A rubber cap closes the battery bay of a mower, and only friction holds it. Something rigid must keep cap and battery in when the parcel is dropped. Datum: the middle of the cap's outer face; rearward and up positive.

- Cap: 81 mm wide, 48 mm high, soft. A grip rib, 28 mm long, lies across its middle, 1.2 mm to either side of the datum, and stands out 6.6 mm; it must stay free.
- Fixing points: two posts, 6.5 mm across, with 2.3 mm pilot holes; tops 31.8 mm up, 6.9 mm forward of the cap's face, 13 mm either side of the middle.
- Load: the battery pushes the cap rearward with 95 N.
- The owner removes it with a screwdriver to change the battery.
- Damp, shaded, −20 to 50 °C.
- Yearly need: 30,000.

The posts stand above and in front of the cap, so the strap is an angle: a plate on the posts and a tongue that hangs down behind the cap. Both are 40 mm wide. The tongue ends 3 mm above the middle, which leaves the grip rib free.

That short tongue has a price. The battery's push comes in at about its tip, 30 mm below the plate, so 95 N makes 2,850 N mm. The tongue, 3.5 mm thick at its root, sees about 35 MPa. The plate is 2.5 mm thick and, across its two 3.2 mm holes, sees 2,850 / 35 = 81 MPa. Glass-filled PA6 bears that in a rare shock, where an unfilled plastic would bend and let the cap out. The inside corner between plate and tongue is another matter: the push opens it. The plate sees 2,850 / 42 = 68 MPa there, and a sharp corner would at least double that, which is more than damp glass-filled PA6 bears. So the corner has a radius of 1.5 mm across the whole width. That raises the stress only about 1.3 times, to 88 MPa, and damp glass-filled PA6 breaks at about 100. Each screw is pulled with over 400 N, so its hold in the post should be tested.

It is injection moulded, parted under the plate. The tongue thins to 2.9 mm at its tip so that it draws.

The part in CadQuery (millimetres):

```python
"""Bay strap. Keeps the cap in, and with it the pack on its terminals.

Drawn in its place in the mower: x points rearward and z up, and the brief's datum lies at (82.4, 0, 180.2).
"""

import cadquery as cq

CORNER_R = 1.5  # in the inside corner between plate and tongue
SMALL_CLEAR = 3.2


def oblong(x0, x1, half, radius, z, grow):
    """A rounded rectangle at height z, grown outward by grow."""
    return (
        cq.Sketch()
        .rect(x1 - x0 + 2 * grow, 2 * (half + grow))
        .vertices()
        .fillet(radius + grow)
        .moved(cq.Location(cq.Vector((x0 + x1) / 2, 0, z)))
    )


LID_Z = 158
BAY_X = (16, 80)
BAY_HEIGHT = 43
BAY_Z = LID_Z + 0.7
STRAP_SCREWS, STRAP_Z, STRAP_WALL, BAY_FLANGE = [(75.5, -13), (75.5, 13)], 212, 2.5, 2.4

back, tip = BAY_X[1] + BAY_FLANGE, BAY_Z + BAY_HEIGHT / 2 + 3
front = STRAP_SCREWS[0][0] - 4.5

strap = (
    cq.Workplane("XY")
    .placeSketch(
        oblong(front, back + 3.5, 20, 1, tip, -0.3),
        oblong(front, back + 3.5, 20, 1, STRAP_Z, 0),
        oblong(front, back + 3.5, 20, 1, STRAP_Z + STRAP_WALL, -0.1),
    )
    .loft(ruled=True)
)

# the room under the plate and in front of the tongue; its rounded edge leaves the radius in the corner that the battery's push opens
room = (
    cq.Workplane("XZ")
    .workplane(offset=-25)
    .polyline([(60, tip - 5), (back + 0.35, tip - 5), (back, STRAP_Z), (60, STRAP_Z)])
    .close()
    .extrude(50)
    .edges(cq.selectors.NearestToPointSelector((back, 0, STRAP_Z)))
    .fillet(CORNER_R)
)

screw_holes = (
    cq.Workplane("XY")
    .workplane(offset=STRAP_Z - 1)
    .pushPoints(STRAP_SCREWS)
    .circle(SMALL_CLEAR / 2)
    .extrude(5)
)

result = strap.cut(room).cut(screw_holes)
```
